Design the output shaft of a sealed servo, with its gear, for 3,000 a year. Heights z are from the case's rear face.

- Ball bearings 6 x 13 x 3.5 fill z = 20.8 to 24.3 and 36.8 to 40.3.
- The driving pinion has 10 teeth, module 0.6, shift +0.55, tips 7.62 mm across, centres 11.25 mm. It is free from z = 27.65 to 32.95; the ratio is 2.7. The room round your gear has a radius of 8.7 mm.
- On the pinion's axis, wheels 15.1 and 15.4 mm across turn below and above that span.
- A 6 x 1 O-ring sits in a 7.7 mm bore at z = 40.4 to 41.45.
- Servo arms fit on 25 vee teeth, 5.8 across and 5.25 at the roots, 3.5 long, ending at z = 45.6, with an M3 x 8 screw.
- A sensor magnet's holder has a 2.95 mm spigot, 2.5 long, glued into the inner end.

Stall torque is 7.4 N m, at moments only. The outer end gets wet.

With 27 teeth at module 0.6 the wheel is 17.05 mm across and just fits its room. Its teeth carry 7.4 / 0.0076 = 970 N at stall, so wheel and shaft are one piece of 16MnCr5: turned, hobbed, broached, case-hardened, ground and nickel-plated. The face is 4.9 mm.

Between the bearings the shaft is 6.8 mm thick. The larger neighbouring wheel passes it with less than 0.2 mm of air, so it cannot grow. Fillets of 0.4 mm join it to the gear.

The journals are 5.98 mm, to which nickel adds about 0.01. The same diameter runs on under the O-ring and squeezes it by 0.14 mm; a 20-degree lead-in spreads the ring gently when it goes on. The spline passes through first: its teeth, 5.8 mm across, rub the ring, whose inside is 7.7 - 2 x 1 = 5.7 mm in its bore. So grease both, and push the shaft in straight, without turning it.

Behind the spline a 5.2 mm neck gives the broach its run-out. It is the weakest section: round the M3 thread it sees about 300 MPa of shear at stall.

A 3 mm hole, 2.7 deep, takes the magnet holder.

The part in build123d (millimetres):

```python
"""Output gear."""

import math
from collections import namedtuple
from build123d import *

CASE_H = 40.5
EDGE = 0.2  # broken edges
LEAD_IN = 0.3
PAN = {1.6: (0.35, 3, 1, 1.8), 2: (0.4, 3.5, 1.3, 2.2), 2.5: (0.45, 4.5, 1.7, 2.7), 3: (0.5, 5.5, 2, 3.2)}
CENTRE_SCREW = 3
CENTRE_THREAD = 7.8
BEARING_BORE = 6
BEARING_W = 3.5
SHOULDER_D = 6.8
JOURNAL_D = BEARING_BORE - 0.02  # nickel adds 0.01
PIN_1_X = 11.25
Mesh = namedtuple("Mesh", "module pinion wheel centres shift addendum")  # shift and addendum are the pinion's; the wheel takes the shift that the centres ask
MESH_4 = Mesh(0.6, 10, 27, PIN_1_X, 0.55, 0.8)
WHEEL_3_FACE = 3.6
OUTPUT_FACE = 4.9
PRESSURE_ANGLE = 20
WHEEL_ADDENDUM, DEDENDUM, HOB_TIP_R = 1, 1.25, 0.38  # modules
BACKLASH = 0.02  # off each gear's teeth
BUSH_PROUD = 0.2
DECK, CEILING = 24.3, 36.8
END_PLAY = 0.05
GEAR_GAP = 0.35  # between gears that pass over one another; 0.2 are left when all the end play is used
GEAR_TOP = CEILING - BUSH_PROUD - END_PLAY
HAT_TOP = GEAR_TOP - WHEEL_3_FACE - GEAR_GAP
OUTPUT_Z = HAT_TOP - OUTPUT_FACE
SPLINE_D, SPLINE_ROOT_D, SPLINE_TEETH = 5.8, 5.25, 25
SPLINE_CREST, SPLINE_TROUGH = 0.2, 0.16  # lands of the vee teeth
SPLINE_TOP, SPLINE_L = CASE_H + 5.1, 3.5
CHIP_GROOVE_W = 0.5
SPLINE_NECK_D = 5.2
SEAL_TOP = SPLINE_TOP - SPLINE_L - CHIP_GROOVE_W
SEAL_LEAD_IN = 0.45
SEAL_LEAD_ANGLE = 20
SEAL_FLARE = SEAL_LEAD_IN * math.tan(math.radians(SEAL_LEAD_ANGLE))
SHAFT_FOOT = DECK - BEARING_W
ROOT_R = 0.4  # between shaft and wheel
SPIGOT_HOLE = 3
SPIGOT_L = 2.5
UP = (Align.CENTER, Align.CENTER, Align.MIN)
DOWN = (Align.CENTER, Align.CENTER, Align.MAX)


def polar(radius, degrees, x=0):
    return (x + radius * math.cos(math.radians(degrees)), radius * math.sin(math.radians(degrees)))


def level(z):
    return Plane.XY.offset(z)


def rim(part, z, diameter, x=0):
    """The round edge of that diameter at height z."""
    return [e for e in part.edges().filter_by(GeomType.CIRCLE) if abs(e.radius - diameter / 2) < 1e-4 and (e.arc_center - Vector(x, 0, z)).length < 1e-4]


def tap_drill_depth(thread, depth):
    """To the drill's shoulder: the tap keeps 1.5 pitches free under it."""
    return depth + 1.5 * PAN[thread][0] + 0.05


def drill_point(diameter):
    return diameter / 2 / math.tan(math.radians(59))


def tapped_hole(thread, depth, flat=False):
    """A blind hole that goes down from z = 0; a flat floor leaves more metal behind it."""
    core, drilled = thread - PAN[thread][0], tap_drill_depth(thread, depth)
    with BuildPart() as hole:
        with BuildSketch(Plane.XZ):
            Polygon((0, 0), (0, -drilled - (0 if flat else drill_point(core))), (core / 2, -drilled), (core / 2, -depth), (thread / 2, -depth), (thread / 2, 0), align=None)
        revolve(axis=Axis.Z)
    return hole.part


def involute(angle):
    return math.tan(angle) - angle


def wheel_shift(mesh):
    module, teeth, alpha = mesh.module, mesh.pinion + mesh.wheel, math.radians(PRESSURE_ANGLE)
    working = math.acos(module * teeth / 2 * math.cos(alpha) / mesh.centres)
    return round(teeth * (involute(working) - involute(alpha)) / (2 * math.tan(alpha)) - mesh.shift, 2)


def flank(module, teeth, shift, tip_r):
    """One side of a tooth, as (radius, degrees from its middle): the full fillet that the hob's round tip leaves, and the involute."""
    alpha, pitch_r, corner = math.radians(PRESSURE_ANGLE), module * teeth / 2, HOB_TIP_R * module
    below = module * (DEDENDUM - shift) - corner  # the centre of the hob's corner, from the pitch line and from the middle of the gap
    aside = module * (math.pi / 4 - DEDENDUM * math.tan(alpha)) - corner * (1 - math.sin(alpha)) / math.cos(alpha) + BACKLASH / 2
    root = []
    for lean in map(math.radians, (90, 60, 40, 28, PRESSURE_ANGLE)):
        rolled = below / math.tan(lean)
        x, y = rolled + corner * math.cos(lean), pitch_r - below - corner * math.sin(lean)
        root.append((math.hypot(x, y), 180 / teeth - math.degrees(math.atan2(x, y) - (rolled - aside) / pitch_r)))
    base_r = pitch_r * math.cos(alpha)
    half = (module * (math.pi / 2 + 2 * shift * math.tan(alpha)) - BACKLASH) / (2 * pitch_r) + involute(alpha)
    radii = [root[-1][0] + (tip_r - root[-1][0]) * (k / 5) ** 1.5 for k in range(6)]
    return root, [(r, math.degrees(half - involute(math.acos(base_r / r)))) for r in radii]


def toothed(module, teeth, shift, tip_d):
    """The section of a gear; its first tooth points along x."""
    root, side = flank(module, teeth, shift, tip_d / 2)
    pitch, tip_a = 360 / teeth, side[-1][1]
    gap = [side[0], *root[-2::-1]]
    with BuildSketch() as sketch:
        with BuildLine():
            for at in (k * pitch for k in range(teeth)):
                for way in (-1, 1):
                    Spline(*(polar(r, at + way * a) for r, a in side))
                ThreePointArc(*(polar(tip_d / 2, at + a) for a in (-tip_a, 0, tip_a)))
                Spline(*(polar(r, at + a) for r, a in gap), *(polar(r, at + pitch - a) for r, a in gap[::-1]))
        make_face()
    return sketch.face()


def wheel_d(mesh):
    return round(mesh.module * (mesh.wheel + 2 * wheel_shift(mesh) + 2 * WHEEL_ADDENDUM), 2)


def wheel_face(mesh):
    return toothed(mesh.module, mesh.wheel, wheel_shift(mesh), wheel_d(mesh))


def spline_face(play=0):
    pitch = 360 / SPLINE_TEETH
    crest, foot = math.degrees(SPLINE_CREST / SPLINE_D), pitch / 2 - math.degrees(SPLINE_TROUGH / SPLINE_ROOT_D)
    tooth = ((SPLINE_ROOT_D, -foot), (SPLINE_D, -crest), (SPLINE_D, crest), (SPLINE_ROOT_D, foot))
    with BuildSketch() as sketch:
        Polygon(*(polar((diameter + play) / 2, k * pitch + a) for k in range(SPLINE_TEETH) for diameter, a in tooth), align=None)
    return sketch.face()


def end_chamfer(diameter, size):
    """The ring that a chamfer takes off a toothed end on z = 0, whose metal lies below."""
    with BuildPart() as waste:
        with BuildSketch(Plane.XZ):
            Polygon((diameter / 2 - size, 0), (diameter / 2 + size, 0), (diameter / 2 + size, -2 * size), align=None)
        revolve(axis=Axis.Z)
    return waste.part


with BuildPart() as gear:
    with Locations((0, 0, SHAFT_FOOT)):
        Cylinder(JOURNAL_D / 2, SEAL_TOP - SEAL_LEAD_IN - SHAFT_FOOT, align=UP)
        Cylinder(SPLINE_NECK_D / 2, SPLINE_TOP - SHAFT_FOOT, align=UP)
    chamfer(rim(gear, SHAFT_FOOT, JOURNAL_D), LEAD_IN)
    with Locations((0, 0, SEAL_TOP)):  # lead-in for the shaft seal
        Cone(JOURNAL_D / 2, JOURNAL_D / 2 - SEAL_FLARE, SEAL_LEAD_IN, align=DOWN)
    with Locations((0, 0, DECK)):
        Cylinder(SHOULDER_D / 2, CEILING - END_PLAY - DECK, align=UP)
    with BuildSketch(level(OUTPUT_Z)):
        add(wheel_face(MESH_4))
    extrude(amount=OUTPUT_FACE)
    fillet(rim(gear, OUTPUT_Z, SHOULDER_D) + rim(gear, OUTPUT_Z + OUTPUT_FACE, SHOULDER_D), ROOT_R)
    with BuildSketch(level(SPLINE_TOP)):
        add(spline_face())
    extrude(amount=-SPLINE_L)
    with Locations((0, 0, SPLINE_TOP)):
        add(end_chamfer(SPLINE_D, EDGE), mode=Mode.SUBTRACT)  # lead-in for the horn
        add(tapped_hole(CENTRE_SCREW, CENTRE_THREAD), mode=Mode.SUBTRACT)
    with Locations((0, 0, SHAFT_FOOT)):  # takes the magnet holder
        Cylinder(SPIGOT_HOLE / 2, SPIGOT_L + EDGE, align=UP, mode=Mode.SUBTRACT)

result = gear.part
```
